- Holds the upright pivot between a crane's boom and the arm below it.
- Datum: the boom's top face, heights downward. The boom is a steel tube 140 deep and 120 wide, wall 5; the housing becomes part of it. The arm's dust ring starts at 177.
- Bearings: taper roller 40 × 68 × 19 at the top, 60 × 85 × 17 below, load centres about 157 apart. Cups are a press fit.
- Above the upper bearing, a lock nut must be open to a hook spanner. A cap, 100 inside, is then screwed to the shaft's end and turns with it, over nut and housing.
- Lip seal 70 × 90 × 10 at the lower mouth.
- Two spring-loaded pads, 18.4 across, press radially on a 58 shaft at 45 and 95, toward the boom's nose. Each is set by an M20 × 1.5 bolt with a lock nut.
- One M6 grease port feeds everything.
- Loads: 11 kN radial per bearing, 1.8 kN down.
- 300 a year.

The body is 102 across, which leaves 6 mm of wall around the 90 seal seat and still passes through the boom. A 90 neck goes through the top wall, so the body's shoulder bears up under that wall. The neck ends 6 above the boom, leaving the nut open to a spanner.

Both cups press against shoulders 126 apart, facing outward. This puts the load centres further apart than the bearings themselves.

Between the bearings the bore is only 62, so the wall is 20 thick. It takes 12 mm of M20 thread from a spot face, then a plain 18.5 bore that guides the pad. The grease port enters between seal and lower bearing, so fresh grease has to pass both bearings.

It is turned from S355 hollow bar, which welds well. Stock stays in the three seats, and they are bored after welding, when the distortion is over. Each seat has a lead-in.

The model, in build123d:

```python
"""Housing."""

from build123d import *

BOOM = 140
WALL = 5
EDGE = 1  # chamfer on machined edges
LEAD, LEAD_L = 1, 1.5  # lead-in of a seat, on the diameter and along it
NIPPLE = 6  # DIN 71412 port
HOUSING_D, COLLAR_H = 102, 35
NECK_D, NECK_H = 90, 6  # ends under the lock nut, which a hook spanner reaches
LOWER_D = 85
LOWER_CUP_T = 14
UPPER_D = 68
LOWER_SEAT, UPPER_SEAT = LOWER_D - 0.04, UPPER_D - 0.04  # P7
LOWER_SEAT_Z, UPPER_SEAT_Z = -139, -13  # shoulders of the cups
HOUSING_BORE, CAGE_D, CAGE_H = 62, 79, 5
SEAL_D = 90
SEAL_Z = -164
GREASE_Z, GREASE_ANGLE = -159, 60  # grease enters over the seal, passes both bearings and leaves under the cap
BRAKE_ANGLE = 180
BRAKE_Z = (-45, -95)
BRAKE = 20
BRAKE_PITCH = 1.5
BRAKE_TAP_DEPTH = 12
SPOT_D, SPOT_R = 36, 49  # seats of the jam nuts
HOUSING_BOTTOM = -BOOM - COLLAR_H
CUP_FACE_Z = LOWER_SEAT_Z - LOWER_CUP_T
PAD_BORE = BRAKE - BRAKE_PITCH
UPPER_ROOM = [(UPPER_SEAT + LEAD, NECK_H), (UPPER_SEAT, NECK_H - LEAD_L), (UPPER_SEAT, UPPER_SEAT_Z), (HOUSING_BORE, UPPER_SEAT_Z)]
LOWER_ROOM = [(SEAL_D + LEAD, HOUSING_BOTTOM), (SEAL_D, HOUSING_BOTTOM + LEAD_L), (SEAL_D, SEAL_Z), (LOWER_SEAT + LEAD, SEAL_Z),
              (LOWER_SEAT + LEAD, CUP_FACE_Z - LEAD_L), (LOWER_SEAT, CUP_FACE_Z), (LOWER_SEAT, LOWER_SEAT_Z), (CAGE_D, LOWER_SEAT_Z),
              (CAGE_D, LOWER_SEAT_Z + CAGE_H), (HOUSING_BORE, LOWER_SEAT_Z + CAGE_H)]
UP = (Align.CENTER, Align.CENTER, Align.MIN)
DOWN = (Align.CENTER, Align.CENTER, Align.MAX)


def radial(angle, r, z):
    """A place at radius r whose z axis points away from the upright axis."""
    return Rot(0, 0, angle) * Pos(r, 0, z) * Rot(0, 90, 0)


def rim(part, d, z):
    """The circular edges of diameter d at height z."""
    circles = part.edges().filter_by(GeomType.CIRCLE)
    return [e for e in circles if abs(e.radius - d / 2) + abs(e.arc_center.Z - z) < 0.001]


def revolved(outline):
    with BuildPart() as part:
        with BuildSketch(Plane.XZ):
            Polygon(*[(d / 2, z) for d, z in outline], align=None)
        revolve()
    return part.part


with BuildPart() as housing:
    with Locations((0, 0, -WALL)):
        Cylinder(HOUSING_D / 2, -WALL - HOUSING_BOTTOM, align=DOWN)
        Cylinder(NECK_D / 2, WALL + NECK_H, align=UP)
    chamfer(rim(housing, HOUSING_D, HOUSING_BOTTOM) + rim(housing, NECK_D, NECK_H), EDGE)
    add(revolved([(0, HOUSING_BOTTOM), *LOWER_ROOM, *reversed(UPPER_ROOM), (0, NECK_H)]), mode=Mode.SUBTRACT)
    with Locations(*[radial(BRAKE_ANGLE, SPOT_R, z) for z in BRAKE_Z]):
        Cylinder(SPOT_D / 2, WALL, align=UP, mode=Mode.SUBTRACT)
        Hole(BRAKE / 2, BRAKE_TAP_DEPTH)
        Hole(PAD_BORE / 2, SPOT_R)
    with Locations(radial(GREASE_ANGLE, 0, GREASE_Z)):
        Cylinder(NIPPLE / 2, HOUSING_D, align=UP, mode=Mode.SUBTRACT)

result = housing.part
```
